In a small curtain drive, two frame halves meet on a flat joint and carry all shafts; this is the rear half, 200,000 a year. Heights are below the wheel's axis, depths behind the joint.
- Wheel bearing, 8 mm across and 3 mm wide: front face at depth 15.9; 150 N across it.
- Bronze bushes, 5 mm across and 5 mm long: heights 20.5 and 36, front faces at depth 15.9; 200 N and 100 N.
- Gears inside the frame, up to 25.7 mm across on the bushes' axes and 17.3 mm on the wheel's: they run up to depth 15.75.
- Rubber cups with a 4.8 mm bore, which carry the frame in the housing: heights 11 and 45.4; as fitted, from depth 18.6 to 23, closed ends 0.8 mm thick.
- Motor, 24.4 mm across, upright, its axis 4.3 mm in front of the joint. Its steel plate, 26.5 x 18 x 1.52 mm, has its underside at height 44.8.
- A plastic shroud round the 30 mm tyre, with two lugs 1 mm thick at height 12.1, 14.8 mm from the middle.

Four 2.2 x 22 mm screws come from the front half. The housing leaves 36 mm across, but only 31 mm above height 20.

The gear forces push the bearing and the two bushes apart, so what matters is that their distances hold. I put all three seats in one wall of one moulding, formed by the same core, in PA6-GF30 for stiffness.

The frame is an open box with 1.4 mm walls. Deep bosses back the seats, and a flanged shoulder carries the wheel bearing above the box. The bearing's seat is 8.02 mm, a slip fit, as the load on its outer ring stands still. The bushes get 4.96 mm, a light press.

Half of a slot in each side wall traps the motor plate when the frame closes, so the motor needs no screws to the frame. Notches trap the shroud's lugs in the same way. Two 1.6 mm pegs line up the halves, and four ears on the side walls, with 1.9 mm pilots, take the screws. Hollow pegs, 5 mm across, enter the rubber cups as far as their closed ends.

CAD program (CadQuery, mm):

```python
"""Rear gear frame. Z points up, with the wheel's axis at Z = 158; the joint is at Y = 0, and depths run toward +Y."""

import math
import cadquery as cq

SIDES = (-1, 1)
DRAFT = 0.6  # degrees, on ribs, bosses and pockets
HALF_X = 21
HALF_Y = 25.5
SENSOR_X = 10
WHEEL_Z, WHEEL_D, WHEEL_Y = 158, 30, (-10.5, 10.5)
SHROUD_GAP = 0.5
SHROUD_T = 0.8
SHROUD_Y, SHROUD_LUG_Z, SHROUD_LUG_L = WHEEL_Y[1] + SHROUD_GAP + SHROUD_T, (145.4, 146.4), 3
BEARING_D, BEARING_W, BEARING_PLAY = 8, 3, 0.02  # MR84; the outer rings, whose load stands still, slip into their seats
MODULE = 0.5
PINION_T = 12
GEAR_T = 50
OUTPUT_T = 32
UPPER_PIN_Z = WHEEL_Z - MODULE * (OUTPUT_T + GEAR_T) / 2
LOWER_PIN_Z = UPPER_PIN_Z - MODULE * (PINION_T + GEAR_T) / 2
PIN_D = 3
TIGHT = 0.04
BUSH_D, BUSH_L = 5, 5
THRUST_Y = 15.9  # the face that the gears run against
THIRD_GEAR_Y = (8.3, 11.75)
MOTOR_D = 24.4
MOTOR_Z = 113.2
MOTOR_Y = THIRD_GEAR_Y[0] - 0.4 - MOTOR_D / 2  # the third wheel passes behind the motor
PLATE = (26.5, 18)
PLATE_T = 1.52
RAIL_X = 12.45
FRAME_X, FRAME_WALL, FRAME_Z = 14.8, 1.4, (107.3, 148.1)
FRAME_SCREWS, FRAME_EAR_D = ((14.6, 109.6), (13.7, (UPPER_PIN_Z + LOWER_PIN_Z) / 2)), 4.7
FRAME_PILOT, PEG_D = (15.2, 120), 1.6
ISOLATOR_Z = (112.6, 147)
ISOLATOR_BORE = 5
ISOLATOR_Y = (18.6, 23)
ISOLATOR_END = 0.8
FRAME_Y = THRUST_Y + 0.2 + FRAME_WALL
EAR_END_Y = FRAME_Y - 1  # ears and screw heads keep clear of the shells, in which the frame floats


def both(half):
    return -half, half


def handed(side, span):
    return tuple(side * v for v in span)


def rib(root, tip, x, z):
    """A rectangle over the spans x and z, drawn along Y; it narrows from root to tip."""
    return (
        cq.Workplane("XZ", origin=(sum(x) / 2, root, sum(z) / 2))
        .rect(abs(x[1] - x[0]), abs(z[1] - z[0]))
        .extrude(root - tip, taper=DRAFT)
    )


def pocket(depth, x, z, draft=DRAFT):
    """Sunk from the joint face; x and z are the spans of its floor, and it widens toward the mouth."""
    widening = 2 * depth * math.tan(math.radians(draft))
    return (
        cq.Workplane("XZ", origin=(sum(x) / 2, 0, sum(z) / 2))
        .rect(abs(x[1] - x[0]) + widening, abs(z[1] - z[0]) + widening)
        .extrude(-depth, taper=draft)
    )


def block(x, y, z):
    return cq.Workplane("XY", origin=(sum(x) / 2, sum(y) / 2, sum(z) / 2)).box(x[1] - x[0], y[1] - y[0], z[1] - z[0])


def boss(root, tip, at, d, draft=DRAFT):
    return cq.Workplane("XZ", origin=(at[0], root, at[1])).circle(d / 2).extrude(root - tip, taper=draft)


def pin(start, end, at, d):
    return boss(start, end, at, d, 0)


def turned(origin, *profile):
    """A profile of radius and depth, revolved about the line along Y through the origin."""
    return cq.Workplane("XY", origin=origin).polyline(profile).close().revolve(360, (0, 0, 0), (0, 1, 0))


def ring_seat(y, z, d, depth, opening):
    """With a lead-in, and a shoulder round the opening in its floor; what runs against the ring keeps it in."""
    r = d / 2
    return turned((0, y, z), (0, -1), (r + 0.3, -1), (r + 0.3, 0), (r, 0.3), (r, depth), (opening / 2, depth), (opening / 2, depth + 2), (0, depth + 2))


def peg(x, z, length):
    """Out of the joint face, with a chamfered tip."""
    r = PEG_D / 2
    return turned((x, 0, z), (0, 0), (r, 0), (r - 0.03, 0.4 - length), (r - 0.35, -length), (0, -length))


def frame_shoulder(y, inset=0):
    """The outline of the plate that carries a wheel bearing."""
    right = [(FRAME_X - 0.3 - inset, FRAME_Z[1] - 2), (FRAME_X - 0.3 - inset, FRAME_Z[1] - 0.2), (SENSOR_X + 1.2 - inset, WHEEL_Z + 2),
             (BEARING_D / 2 + 1.4 - inset, WHEEL_Z + BEARING_D / 2 + 1.5)]
    return cq.Workplane("XZ", origin=(0, y, 0)).polyline(right + [(-x, z) for x, z in right[::-1]]).close()


outer, inner, thrust = FRAME_Y, FRAME_Y - FRAME_WALL, THRUST_Y
seat = (THRUST_Y, THRUST_Y + BEARING_W)  # the bearing's mouth and floor
boss_d, peg_end, plate_end = BEARING_D + 2.8, ISOLATOR_Y[1] - ISOLATOR_END, MOTOR_Y + PLATE[1] / 2 + 0.03
cheek = SHROUD_Y + 0.1

outline = cq.Sketch().rect(2 * FRAME_X, FRAME_Z[1] + 1 - FRAME_Z[0]).vertices("<Y").fillet(1).reset()
part = (
    cq.Workplane("XZ", origin=(0, 0, (FRAME_Z[0] + FRAME_Z[1] + 1) / 2))
    .placeSketch(outline)
    .extrude(-outer, taper=DRAFT)
    .cut(rib(0, outer, both(HALF_X), (FRAME_Z[1] - 0.2, WHEEL_Z)))
    .cut(rib(0, inner, both(FRAME_X - FRAME_WALL), (FRAME_Z[0] + FRAME_WALL - 0.1, WHEEL_Z + WHEEL_D / 2)))
    .union(frame_shoulder(inner).extrude(inner - outer, taper=DRAFT))
)

# Flanges stiffen the shoulder and close the gears' room against the shroud
flange_l = inner - cheek
room = (
    frame_shoulder(cheek, FRAME_WALL)
    .offset2D(flange_l * math.tan(math.radians(DRAFT)), "intersection")
    .extrude(-flange_l, taper=DRAFT)
)
flanges = (
    frame_shoulder(inner)
    .extrude(flange_l, taper=DRAFT)
    .cut(room)
    .intersect(block(both(HALF_X), both(HALF_Y), (FRAME_Z[1] - 1, WHEEL_Z + 2)))
)
part = part.union(flanges)

# Bearing seat; its floor touches the outer ring only
part = (
    part.union(boss(inner, seat[0], (0, WHEEL_Z), boss_d))
    .union(boss(outer, seat[1] + 0.9, (0, WHEEL_Z), boss_d, 12))
    .cut(ring_seat(seat[0], WHEEL_Z, BEARING_D + BEARING_PLAY, BEARING_W, 6.4))
)

# Seats of the bushes, a light press fit
for z in (LOWER_PIN_Z, UPPER_PIN_Z):
    part = (
        part.union(boss(inner, thrust, (0, z), BUSH_D + 2.6))
        .union(boss(outer, thrust + BUSH_L + 0.9, (0, z), BUSH_D + 2.6))
        .cut(ring_seat(thrust, z, BUSH_D - TIGHT, BUSH_L, PIN_D - 0.6))
    )

# Pegs for the isolators
for z in ISOLATOR_Z:
    part = (
        part.union(boss(outer, ISOLATOR_Y[0], (0, z), ISOLATOR_BORE + 1.2))
        .union(boss(peg_end, outer, (0, z), ISOLATOR_BORE, -DRAFT))
        .cut(boss(peg_end, ISOLATOR_Y[0] - 0.4, (0, z), ISOLATOR_BORE - 2.4))
    )

inside = block(both(FRAME_X - FRAME_WALL / 2), both(HALF_Y), (FRAME_Z[0] + FRAME_WALL / 2, WHEEL_Z))
for hand in SIDES:
    # Slot of the motor plate, and notch for the shroud's lug
    part = (
        part.union(rib(inner, 0, handed(hand, (RAIL_X - 0.15, FRAME_X - 1)), (MOTOR_Z - 1.3, MOTOR_Z + PLATE_T + 1.3)))
        .cut(pocket(plate_end, handed(hand, (RAIL_X - 1, PLATE[0] / 2 + 0.03)), (MOTOR_Z, MOTOR_Z + PLATE_T + 0.03)))
        .cut(pocket(SHROUD_LUG_L + 0.05, handed(hand, (FRAME_X - 2, FRAME_X + 1)), (SHROUD_LUG_Z[0] - 0.02, SHROUD_LUG_Z[1] + 0.02), 2))
    )
    # Screw ears and pilots
    for at in ((hand * x, z) for x, z in FRAME_SCREWS):
        part = (
            part.union(boss(0, outer, at, FRAME_EAR_D).cut(inside))
            .union(boss(outer, 0, at, FRAME_EAR_D).intersect(inside))
            .cut(pin(EAR_END_Y, outer, at, FRAME_EAR_D - 0.1))
            .cut(pin(0, 8, at, 1.9))
        )
    pilot = (hand * FRAME_PILOT[0], FRAME_PILOT[1])
    part = part.union(boss(0, 4, pilot, PEG_D + 2)).union(peg(*pilot, 2.4))

# Notch round the motor
notch = (
    cq.Workplane("XY", origin=(0, MOTOR_Y, FRAME_Z[0] - 1))
    .circle(MOTOR_D / 2 + 0.15)
    .extrude(MOTOR_Z + 0.05 - FRAME_Z[0] + 1)
)
part = part.cut(notch)

result = part
```
